A suction pool cleaner needs a skirt round its foot that gathers water from a wide strip of floor, at least 400 mm, and follows curved floors. It turns freely on a neck of 106 mm diameter, between a step at 17.5 mm and a 120 mm flange at 21 mm above the floor. Below the step are a 124 mm ledge, over which the owner must be able to fit a new skirt by hand, and a 130 mm sole that reaches up to 17.2 mm and is pulled off by hand first. A bead rides on the floor from 252 mm off the axis. Suction can reach 12 kPa, and the skirt must never seal itself down. It rubs on vinyl liner in chlorinated water. 30,000 a year, plus spares.

Stretching over the ledge and following the floor both ask for rubber, and TPU can be injection moulded in one shot. The bore is 107.5 mm, so fitting stretches it about 15%. At 2.5 mm thick it has 1 mm of play between step and flange.

The disc is 444 mm across, flat over the foot, and curves down to a skirt that lies on the floor from 190 mm radius. Sealed, 12 kPa on that area would pull with about 1,850 N, so I build in leaks. Nine fans of eight hollow pleats open at the rim, and forty-five 4 mm holes lie in rows between the fans. The outer two of each row, at 187 and 205 mm radius, open onto the floor, so only twenty-seven holes leak while the skirt lies flat.

Suction would still draw the soft dome down and shut the way from the pleats to the foot. Eighteen curved runners under it end 2 mm above the floor and stop that. They sit between the pleats, so that they don't block the grooves.

CAD program (build123d, mm):

```python
"""Disc."""

from math import acos, asin, cos, degrees, radians, sin, tan
from build123d import *

DRAFT = 1
NECK_D = 106
DISC_R, LOBE_ROOT_R, DISC_T, DISC_TOP, LOBES, LOBE_HALF = 222, 215, 2.5, 20.5, 9, 10.5
DISC_BORE = NECK_D + 1.5
DISC_LAND, DISC_TURN, DISC_SKIRT = 68, 150, 190  # radii: flat over the foot, steepest, flat on the floor
HOLE_D, HOLE_FIRST, HOLE_PITCH, HOLES = 4, 133, 18, 5
PLEATS, PLEAT_PITCH, PLEAT_START, PLEAT_CREST, PLEAT_ARC = 8, 3.7, 146, (186, 13), 200
PLEAT_FLANK, PLEAT_TIP, PLEAT_WALL = 14, 0.9, 1.4
RUNNER_KEEL, RUNNER_ARC, RUNNER_T, RUNNER_OFFSET = (145, 2), 100, 1.3, 3 * PLEAT_PITCH  # two under each fan, between its pleats


def sind(a):
    return sin(radians(a))


def cosd(a):
    return cos(radians(a))


def tand(a):
    return tan(radians(a))


def polar(r, a):
    return r * cosd(a), r * sind(a)


def dome(top, reach):
    """All that lies under a face of the disc: flat over the foot, then curving down to a skirt that lies flat on the floor."""
    drop = DISC_TOP - DISC_T
    turn = DISC_TURN, top - drop * (DISC_TURN - DISC_LAND) / (DISC_SKIRT - DISC_LAND)
    with BuildPart() as part:
        with BuildSketch(Plane.XZ):
            with BuildLine():
                Polyline((DISC_SKIRT, top - drop), (reach, top - drop), (reach, -DISC_TOP), (0, -DISC_TOP), (0, top), (DISC_LAND, top))
                TangentArc((DISC_LAND, top), turn, tangent=(1, 0))
                TangentArc((DISC_SKIRT, top - drop), turn, tangent=(-1, 0))
            make_face()
        revolve(axis=Axis.Z)
    return part.part


def pleat(inset):
    """A ridge that rises out of the disc along an arc; with an inset, the groove under it."""
    x, z = PLEAT_CREST
    tip = PLEAT_TIP - inset / 3
    peak, depth = z - inset / sind(PLEAT_FLANK) + PLEAT_TIP * (1 / sind(PLEAT_FLANK) - 1), z + 2
    half = (peak - z + depth) * tand(PLEAT_FLANK)
    with BuildPart() as part:
        with BuildSketch(Plane.YZ.offset(x)) as section:
            Polygon((0, peak), (-half, z - depth), (half, z - depth), align=None)
            fillet(section.vertices().sort_by(Axis.Y)[-1], tip)
        hub = Axis((x, 0, z - PLEAT_ARC), (0, 1, 0))
        back, on = (degrees(asin(run / PLEAT_ARC)) for run in (x - PLEAT_START + 6, DISC_R - x + 6))
        revolve(section.sketch.rotate(hub, -back), hub, back + on)
    return part.part


def pleat_angles():
    return [360 / LOBES * (fan + 0.5) + (k - (PLEATS - 1) / 2) * PLEAT_PITCH for fan in range(LOBES) for k in range(PLEATS)]


def runner():
    """A curved rib under the disc; it ends 2 mm above the floor, so that the suction can't draw the disc right down and shut the way in from the pleats."""
    x, z = RUNNER_KEEL
    tip, root = RUNNER_T / 2, RUNNER_T / 2 + DISC_TOP / 2 * tand(DRAFT)
    with BuildPart() as part:
        with BuildSketch(Plane.YZ.offset(x)) as section:
            Polygon((-tip, z), (tip, z), (root, z + DISC_TOP / 2), (-root, z + DISC_TOP / 2), align=None)
            fillet(section.vertices().group_by(Axis.Y)[0], 0.4)
        hub = Axis((x, 0, z + RUNNER_ARC), (0, 1, 0))
        half = degrees(acos(1 - DISC_TOP / RUNNER_ARC))
        revolve(section.sketch.rotate(hub, -half), hub, 2 * half)
    return part.part


def runner_angles():
    return [360 / LOBES * (fan + 0.5) + side * RUNNER_OFFSET for fan in range(LOBES) for side in (1, -1)]


def disc_outline():
    step = 360 / LOBES
    with BuildSketch() as outline:
        with BuildLine():
            for k in range(LOBES):
                lobe = ThreePointArc(polar(LOBE_ROOT_R, step * k - LOBE_HALF), polar(DISC_R, step * k), polar(LOBE_ROOT_R, step * k + LOBE_HALF))
                TangentArc(lobe @ 1, polar(LOBE_ROOT_R, step * (k + 1) - LOBE_HALF), tangent=lobe % 1)
        make_face()
    return outline.sketch


def disc_underside():
    """All that lies under the disc, with the grooves of its pleats and without its runners."""
    groove, rib = pleat(PLEAT_WALL), runner()
    with BuildPart() as part:
        add(dome(DISC_TOP - DISC_T, DISC_R + 20))
        add([rib.rotate(Axis.Z, a) for a in runner_angles()], mode=Mode.SUBTRACT)
        add([groove.rotate(Axis.Z, a) for a in pleat_angles()])
    return part.part


def disc_skin():
    """The disc down to below the floor, before its underside is cut."""
    ridge = pleat(0)
    with BuildPart() as part:
        add(dome(DISC_TOP, DISC_R + 10))
        add([ridge.rotate(Axis.Z, a) for a in pleat_angles()])
        extrude(disc_outline().moved(Pos(0, 0, -1)), amount=DISC_TOP + 2, taper=2 * DRAFT, mode=Mode.INTERSECT)
        with BuildSketch(Plane.XY.offset(-1)):
            Circle(DISC_BORE / 2)
            with PolarLocations(0, LOBES):
                with Locations(*((HOLE_FIRST + k * HOLE_PITCH, 0) for k in range(HOLES))):
                    Circle(HOLE_D / 2)
        extrude(amount=DISC_TOP + 2, mode=Mode.SUBTRACT)
    return part.part


with BuildPart() as part:
    add(disc_skin())
    add(disc_underside(), mode=Mode.SUBTRACT)

result = part.part
```
